Melt water from a dry cabinet's dryer drips into a drawer in the steel base; a part is needed that guides this drawer and keeps splashes off the control board on one side and the power supply on the other. The drawer is 70 mm wide, 14 mm high and 186 mm long, and is drawn out rearward by hand; measured forward from the base's rear face, its inner end stops at 172 mm, the drops fall at 150 mm from a point 18 mm above the base's flat floor, and that floor ends at 3 mm, in an opening 73 mm wide centred on the drawer. The control board begins 55 mm from the drawer's centreline, the air is warm and damp, the full drawer holds about 0.1 kg of water, and 1,000 cabinets a year each need one.

One U-shaped channel does both jobs: its floor carries the drawer and its walls stop the splashes. It is 1 mm steel DC01, laser-cut and bent, because steel can be spot-welded to the base's steel floor. Powder coating protects it from the damp air.

The channel is 73 mm wide outside and 71 mm inside, which gives the 70 mm drawer 0.5 mm of play on each side and matches the opening in the base.

The walls are 22 mm high. They end 4 mm above the point from which the drops fall, and 7 mm above the drawer's rim.

It is 179 mm long. The rear end lies level with the end of the base's floor, and the front end reaches 10 mm past the drawer, so the drawer stands between walls from its inner end to the opening. The two bends are parallel and never meet, so they need no corner reliefs.

The model, in FreeCAD:

```python
"""Tray guide.

y runs rearward from the guide's inner end, which lies 182 mm forward of the base's rear face;
z runs up from the base's floor, and x = 0 is the drawer's centreline. GUIDE_Y counts from the base's front.
"""

import FreeCAD as App
import Part
from FreeCAD import Vector

DEPTH = 300
SHEET = 1
RELIEF = 3
TRAY_W = 70
TRAY_PLAY = 0.5
GUIDE_W, GUIDE_H, GUIDE_Y = TRAY_W + 2 * (TRAY_PLAY + SHEET), 22, 118


def channel(width, height, length, thickness=SHEET):
    """Strip bent to a U, with an inner radius of one thickness."""
    x = width / 2
    xi = x - thickness
    points = [(-x, height), (-x, 0), (x, 0), (x, height),
              (xi, height), (xi, thickness), (-xi, thickness), (-xi, height)]
    section = Part.makePolygon([Vector(px, 0, pz) for px, pz in points + points[:1]])
    strip = Part.Face(section).extrude(Vector(0, length, 0))
    for z, radius in ((0, 2 * thickness), (thickness, thickness)):
        bends = [e for e in strip.Edges
                 if abs(e.CenterOfMass.z - z) < 1e-4 and abs(e.CenterOfMass.y - length / 2) < 1e-4]
        strip = strip.makeFillet(radius, bends)
    return strip


guide = channel(GUIDE_W, GUIDE_H, DEPTH - GUIDE_Y - RELIEF)

result = guide
Part.show(result)
```
